At the bottom of each robot leg's yaw joint, an axle carries the fork's lower arm on the fixed drive. It turns 45° each way. Six per machine, twelve a year.

Datum: z up the joint axis. The arm lies from z = −97 to −85, with a 60 mm hole and twelve M6 threads on an 80 mm circle. A cable groove 8 mm wide, open below and with its floor at z = −88, runs outward from the hole midway between two threads. Below it is a recess 95 mm across. The ball bearing, 50 × 72 × 12, lies from z = −69 to −57 and takes up to 10.9 kN radially. Another bearing places the fork along the axis, so this one must not.

A ring magnet, 40 × 48 × 2, must turn with the axle at z = −58 to −56.

Three 2.6 mm cores come down inside with slack. They leave sideways at z = −92 through a sealing insert for an 8 mm hole, 5 long. Their plug, 18 × 7, must pass out through the axle. Mud and rain reach the underside, where a rubber plug for a 36 mm hole, 4 mm deep, closes the axle.

Cables, not strength, shape this axle. A 36 mm bore lets the 18 × 7 plug through and leaves room for slack cores to twist. At the arm's inner face the load gives 10.9 kN × 22 mm = 240 N m, only 13 MPa in a 60 / 36 mm tube. Plain C45 is ample, turned and zinc plated against the wet.

From below, a 94 mm flange 4 mm thick seats on the arm with twelve clearance holes. A body just under 60 mm centres in the arm. The journal is 0.015 mm under 50 so that it slides in the bearing, and its shoulder stays 1 mm short of the bearing's face. The axle therefore floats and cannot fight the other bearing. The journal is masked from the zinc and greased instead: 8 µm a side would add 0.016 mm and take up its play. A short nose just under 40 mm takes the magnet.

The side outlet is a 7 mm hole, opened to 8 mm for the outer 7 mm of depth. The insert seats on that step.

The model, in CadQuery:

```python
"""Yaw stub axle. Floats along its bearing, so that only the crossed rollers place the fork."""

import cadquery as cq

EDGE = 0.5  # lead-in chamfers
PLAY = 0.03  # off a spigot's diameter
CLEAR = {3: 3.4, 4: 4.5, 5: 5.5, 6: 6.6, 8: 9, 10: 11}
ARM = 12  # a fork's arm under its flange
DISC_T = 4
JOURNAL = 50
STUB_D, STUB_BORE = 60, 36
OUTLET = 8
OUTLET_WAY = 7
OUTLET_DEPTH = 7
CODE_RING = (40, 48, 2)  # ring magnet of the output encoder

# The hip's size of joint drive: z is its axis, with 0 midway between the fork's arms
fork = 85  # from the middle to an arm's inner face
end = -69  # the support bearing's outer face
disc = 94  # bright output flange
flange_pcd = 80
flange_m = 6
stub_screws = 12
code_z = -58  # the ring magnet's seat
arm_z = fork + ARM

outlet_z = -92  # where the cables leave the stub axle

# Flange, body, journal and the encoder ring's nose
stub = (
    cq.Workplane("XY", origin=(0, 0, -arm_z - DISC_T))
    .circle(disc / 2)
    .extrude(DISC_T)
    .edges("%CIRCLE")
    .chamfer(EDGE)
    .faces(">Z")
    .workplane()
    .circle((STUB_D - PLAY) / 2)
    .extrude(end - 1 + arm_z)
    .faces(">Z")
    .edges()
    .chamfer(EDGE)
    .faces(">Z")
    .workplane()
    .circle((JOURNAL - PLAY / 2) / 2)
    .extrude(code_z - (end - 1))
    .faces(">Z")
    .edges()
    .chamfer(EDGE)
    .faces(">Z")
    .workplane()
    .circle((CODE_RING[0] - PLAY) / 2)
    .extrude(CODE_RING[2])
    .faces(">Z")
    .edges()
    .chamfer(EDGE)
)

# Cable bore, with a lead-in at both ends
stub = (
    stub.faces(">Z")
    .workplane()
    .hole(STUB_BORE)
    .faces("<Z or >Z")
    .edges(cq.selectors.RadiusNthSelector(0))
    .chamfer(EDGE)
)

# Flange screws
stub = (
    stub.faces("<Z")
    .workplane()
    .polarArray(flange_pcd / 2, -180 / stub_screws, 360, stub_screws)
    .hole(CLEAR[flange_m])
)

# Cable outlet
side = cq.Workplane("YZ", origin=(STUB_D / 2, 0, outlet_z))
stub = stub.cut(side.circle(OUTLET_WAY / 2).extrude(-STUB_D / 2))
stub = stub.cut(side.circle(OUTLET / 2).extrude(-OUTLET_DEPTH))

result = stub
```
